A syringe pump's pusher is driven by this screw, 1 mm per turn at up to 150 rpm, through a half nut that a spring must be able to drop into mesh anywhere, with a bush of 8 mm bore backing the thread's crests. Measured from the inner face of the thrust bearing pair towards the pusher, the pair (6 mm bore) lies at -12 to 0, a 3 mm spacer follows, a pulley of 8 mm bore sits at 3 to 19 with its two set screws, 90° apart, at 15.5, a lip seal for an 8 mm shaft at 21 to 24, the nut works from 48 to 170, and a 6 mm bearing that must let the screw grow lies at 174.3 to 179.3; a closed cap leaves 8.7 mm beyond the pair for an M6 lock nut. It runs greased but open to drips, carries 220 N and an estimated 630 N at a stall, and 1,500 are made a year.

Stainless 303 stands the drips and turns cleanly. The thread has to suit a half nut, so it is cut on the lathe and not bought as stock bar.

It is 0.85 mm deep on a 7.9 mm crest. The flanks lean 5°, so thrust hardly pushes the nut away. Each crest is a 0.2 mm land between 45° bevels: the bevels lead the nut in, and the lands run in the backing bush. Where a land meets the nut's own 0.2 mm land, the nut drops in only once the screw turns, by 0.4 turn at most. So with the screw at rest, mesh anywhere is missed over 0.4 mm of each 1 mm pitch. The bush needs the lands, so it is the pump's controller that must change: after each release it has to turn the screw once, to waste, before it counts a dose.

The thrust journal is 6 mm across and ends in an M6 thread. There a 630 N stall gives 630 / 20.1 mm² = 31 MPa. A cone at 20° to the axis leads from a 7 mm shoulder to the 8 mm seat of pulley and seal, so the lip is opened and not cut on assembly. The flat for one set screw is 0.5 mm deep and runs out in arcs for the same lip; the other screw bears on the round.

A 6 mm neck separates the seal's seat from the thread. The far journal is 5.97 mm, so it slides in its bearing.

CAD program (build123d, mm):

```python
"""Lead screw, along z: the thrust pair's inner face is at z = -89, and the pusher lies towards +z."""

import math
from build123d import *

def tan(degrees):
    return math.tan(math.radians(degrees))


DECK_L = 224
END_L = 27
END_X = DECK_L / 2 - END_L  # inner face of the block that holds the far bearing
END_SEAT_DEPTH = 5.3
SCREW_D, LEAD, NECK_D = 8, 1, 6
THREAD_DEPTH = 0.85
THREAD_ANGLE = 10
THREAD_ROOT = 0.45
CREST_ANGLE, CREST_LAND, CREST_PLAY = 90, 0.2, 0.1
CREST_D = SCREW_D - CREST_PLAY
THREAD_FROM, THREAD_TO = -54, 82
BEARING_BORE = 6
THRUST_W = 6
SEAT_X, NECK_FROM = -89, -63  # the thrust pair's inner face, and the end of the seal's land
SPACER_L = 3
SHOULDER_X = SEAT_X + SPACER_L
SHOULDER_D, SHOULDER_TAPER = 7, 1.4  # a cone at 20 degrees to the axis opens the seal's lip
FIXED_BEARINGS_X = (SEAT_X - THRUST_W, SEAT_X - 2 * THRUST_W)
LOCK_NUT_X = FIXED_BEARINGS_X[1]
SCREW_FROM = LOCK_NUT_X - 8
SCREW_TO = END_X + END_SEAT_DEPTH
FLOAT_PLAY = 0.03  # the far journal slides in its bearing
FLAT_L, FLAT_DEPTH, FLAT_R = 4, 0.5, 4  # for one of the pulley's two set screws; it runs out in arcs that the seal's lip rides over
SHAFT_D = 5
MOTOR_TEETH, SCREW_TEETH = 16, 32
PULLEY_W = 9
BELT_X = SHOULDER_X + PULLEY_W / 2
MOTOR_PULLEY = {"teeth": MOTOR_TEETH, "bore": SHAFT_D, "hub": 13, "hub_l": 6, "flange": 13, "screw": 3}
SCREW_PULLEY = {"teeth": SCREW_TEETH, "bore": SCREW_D, "hub": 16, "hub_l": 7, "flange": 23, "screw": 4}
MOTOR_HUB_X, SCREW_HUB_X = (BELT_X + PULLEY_W / 2 + pulley["hub_l"] for pulley in (MOTOR_PULLEY, SCREW_PULLEY))
FLAT_X = SCREW_HUB_X - SCREW_PULLEY["hub_l"] / 2


def turned(*profile):
    """The half section of a round piece, from (radius, z) corners."""
    with BuildSketch(Plane.XZ) as section:
        Polygon(*profile, align=None)
    return section.sketch


def lead_screw_profile():
    """(radius, z) corners from the lock nut's end to the floating bearing."""
    journal, far, bar, crest, neck = BEARING_BORE / 2, (BEARING_BORE - FLOAT_PLAY) / 2, SCREW_D / 2, CREST_D / 2, NECK_D / 2
    return [(journal - 0.6, SCREW_FROM), (journal, SCREW_FROM + 0.6), (journal, SHOULDER_X), (SHOULDER_D / 2, SHOULDER_X),
            (bar, SHOULDER_X + SHOULDER_TAPER), (bar, NECK_FROM), (neck, NECK_FROM + bar - neck),
            (neck, THREAD_FROM), (crest, THREAD_FROM + crest - neck), (crest, THREAD_TO - crest + far), (far, THREAD_TO),
            (far, SCREW_TO - 0.6), (far - 0.6, SCREW_TO)]


def thread_turn(root_r, way):
    """One right-hand turn of the feed thread's groove, starting on +x at z = 0; way is 1 if it opens outward."""
    root, mouth, flank, bevel = THREAD_ROOT / 2, (LEAD - CREST_LAND) / 2, tan(THREAD_ANGLE / 2), tan(CREST_ANGLE / 2)
    knee = (root + THREAD_DEPTH * bevel - mouth) / (bevel - flank)
    lip = mouth + 0.01 * bevel
    side = [(root_r + way * height, z) for height, z in ((0, root), (knee, root + knee * flank), (THREAD_DEPTH + 0.01, lip), (THREAD_DEPTH + 0.1, lip))]
    with BuildPart() as groove:
        with BuildLine() as path:
            Helix(LEAD, LEAD, root_r)
        sweep(turned(*[(r, -z) for r, z in side], *side[::-1]), path.line, is_frenet=True)
    return groove.part


with BuildPart() as screw:
    revolve(turned((0, SCREW_FROM), *lead_screw_profile(), (0, SCREW_TO)), Axis.Z)
    with Locations(*[(0, 0, z) for z in range(THREAD_FROM - LEAD, THREAD_TO + LEAD, LEAD)]):
        add(thread_turn(CREST_D / 2 - THREAD_DEPTH, 1), mode=Mode.SUBTRACT)
    with BuildSketch(Plane.XZ):
        with Locations((SCREW_D / 2 - FLAT_DEPTH, FLAT_X)):
            RectangleRounded(3 * FLAT_R, FLAT_L + 2 * FLAT_R, FLAT_R, align=(Align.MIN, Align.CENTER))
    extrude(amount=SCREW_D, both=True, mode=Mode.SUBTRACT)

result = screw.part
```
